- Closes the open top of a drone's hollow arm over three motor leads.
- Datum: arm's pivot axis, at its underside; x toward the motor, z up.
- Rim of the arm: at z 7.1, walls 1.5 mm thick. Outline: one side from (3, 0.8) to (65, 3.2), the other through (1, -5.2), (13, -10.2) and (65, -4.8), with the corner at (13, -10.2) rounded to 8 mm. The walls' inner faces lean: at z 2.9 they lie 1.57 mm inside this outline.
- At the ends stand a round hub, 13.6 mm, at x 0 and a round motor pod, 19 mm, at x 70.35. Both rise above the rim.
- Fixing point: a seat in the arm at (38, -1), z 2.9, with a hole for a 1.4 x 4 mm screw from below; 3 mm of it stand above the seat.
- Near the hub the arm swings in a slot of the body whose roof is at z 8.3.
- The arm bears flight and landing loads alone; fingers press on this part in folding.
- Must come off for repair. 100,000 a year.

With a roof at 8.3 and a rim at 7.1, I have 1.2 mm to work in. The plate is 1.0 mm thick and leaves 0.2 mm under the slot's roof. Its upper edges are bevelled.

One screw can't stop a plate nearly 60 mm long from turning or spreading, so two pairs of lips, each about 15 mm long, reach 0.9 mm down inside the walls with 0.1 mm of play. One pair lies near the hub, the other near the motor. The ends are cut round the hub and the pod, with 0.1 mm of clearance.

The screw comes from below and needs a thread in this part. A 3.0 mm boss hangs down to the seat at z 2.9, with a 1.1 mm pilot hole, 3.9 mm deep. That takes the screw's 3 mm, and the top stays closed. The arm's wall sets the boss's thickness: at the seat it is 1.58 mm from the boss's axis, so a 3.2 mm boss, with a radius of 1.6 mm, would rub by 0.02 mm. 3.0 mm leaves 0.08 mm there and 0.95 mm of plastic round the hole.

I mould it in PC-ABS, which takes the screw again after a repair. Lips and boss point the same way, so the mould just opens and shuts.

The model, in FreeCAD:

```python
"""Front right cover."""

import math
import FreeCAD as App
import Part
from FreeCAD import Vector

RIB_DRAFT = 0.6
SMALL_BOSS_D = 3.0  # clears the arm's wall beside the screw's seat
SMALL_PILOT_D = 1.1
SMALL_HEAD_ROOM_D = 3.0
SMALL_PILOT_DEPTH = 3.9
HUB_R = 6.8
ARM_RIM, COVER_H = 7.1, 1.0
COVER_BOSS_Z, COVER_LIP_L, COVER_LIP_X = 2.9, 16, (6, -24)  # lips from the hub and from the motor
POD_D = 19
FRONT = dict(hub=(28.6, 25), motor=(35.6, 95), screw=38, wall=1.5,
             inner=[(3, -0.8), (65, -3.2)], outer=[(1, 5.2), (13, 10.2), (65, 4.8)])


def tan(degrees):
    return math.tan(math.radians(degrees))


def outline(corners, inset=0.0, z=0.0):
    """A polygon with rounded corners, drawn in by inset, at height z."""
    points = [Vector(x, y, z) for x, y, r in corners]
    bends = []
    for k, (p, corner) in enumerate(zip(points, corners)):
        a = (p - points[k - 1]).normalize()
        b = (points[(k + 1) % len(points)] - p).normalize()
        turn = a.getAngle(b)
        p = p + Vector(-a.y - b.y, a.x + b.x, 0) * (inset / (1 + a.dot(b)))
        r = corner[2] - inset if corner[2] else 0
        reach = r * math.tan(turn / 2)
        middle = p + (b - a).normalize() * (r * (1 / math.cos(turn / 2) - 1))
        bends.append((p - a * reach, middle, p + b * reach, r))
    edges = []
    for (start, middle, end, r), after in zip(bends, bends[1:] + bends[:1]):
        if r:
            edges.append(Part.Arc(start, middle, end).toShape())
        edges.append(Part.LineSegment(end, after[0]).toShape())
    return Part.Wire(edges)


def slab(corners, z0, z1, inset=0.0):
    return Part.Face(outline(corners, inset, z0)).extrude(Vector(0, 0, z1 - z0))


def post(x, y, d, z0, z1, draft=RIB_DRAFT):
    """A drafted boss or core pin of diameter d at its tip z1."""
    h = abs(z1 - z0)
    return Part.makeCone(d / 2 + h * tan(draft), d / 2, h, Vector(x, y, z0), Vector(0, 0, z1 - z0))


def pin(x, y, d, z0, z1):
    return Part.makeCylinder(d / 2, z1 - z0, Vector(x, y, z0))


def lead_in(x, y, d, z, way, size=0.3):
    """The chamfer at the mouth z of a hole that runs in the direction way."""
    return Part.makeCone(d / 2 + size + 0.1, d / 2 - 0.1, size + 0.2, Vector(x, y, z - 0.1 * way), Vector(0, 0, way))


def pilot(x, y, z, way):
    """Cored hole for a thread-forming screw, with its lead-in."""
    d = SMALL_PILOT_D
    core = post(x, y, d - 0.05, z - 0.05 * way, z + way * SMALL_PILOT_DEPTH)
    return core.fuse(lead_in(x, y, d, z, way, 0.2)).removeSplitter()


def arm_length():
    return math.dist(FRONT["hub"], FRONT["motor"])


def arm_edge(edge, x):
    """The y of an arm's "inner" or "outer" edge at x."""
    (x0, y0), (x1, y1) = FRONT[edge][-2:]
    return y0 + (y1 - y0) * (x - x0) / (x1 - x0)


def cover_screw():
    x = FRONT["screw"]
    return x, arm_edge("inner", x) + FRONT["wall"] + SMALL_HEAD_ROOM_D / 2 + 0.15


def beam_plan():
    outer = [(x, y, 8 if 0 < k < len(FRONT["outer"]) - 1 else 0) for k, (x, y) in enumerate(FRONT["outer"])]
    return outer[::-1] + [(x, y, 0) for x, y in FRONT["inner"]]


def make_cover():
    x, (sx, sy), plan = arm_length(), cover_screw(), beam_plan()
    top, inner = ARM_RIM + COVER_H, FRONT["wall"] + 0.1
    rings = [outline(plan, inset, z) for inset, z in ((0, ARM_RIM), (0.15, ARM_RIM + 0.45), (0.9, top))]
    cover = Part.makeLoft(rings, True, True)
    lip = slab(plan, ARM_RIM - 0.9, ARM_RIM + 0.2, inner).cut(slab(plan, 0, top, inner + 0.9))
    lips = [lip.common(Part.makeBox(COVER_LIP_L, 40, top, Vector(x0, -20, 0)))
            for x0 in (COVER_LIP_X[0], x + COVER_LIP_X[1])]
    cover = cover.fuse(lips).removeSplitter()
    cover = cover.cut(pin(0, 0, 2 * HUB_R + 0.2, 0, top + 1))
    cover = cover.cut(pin(x, 0, POD_D + 0.2, 0, top + 1))
    cover = cover.fuse(post(sx, sy, SMALL_BOSS_D, top - 0.5, COVER_BOSS_Z)).removeSplitter()
    return cover.cut(pilot(sx, sy, COVER_BOSS_Z, 1))


shape = make_cover()

result = shape.mirror(Vector(0, 0, 0), Vector(0, 1, 0))
Part.show(result)
```
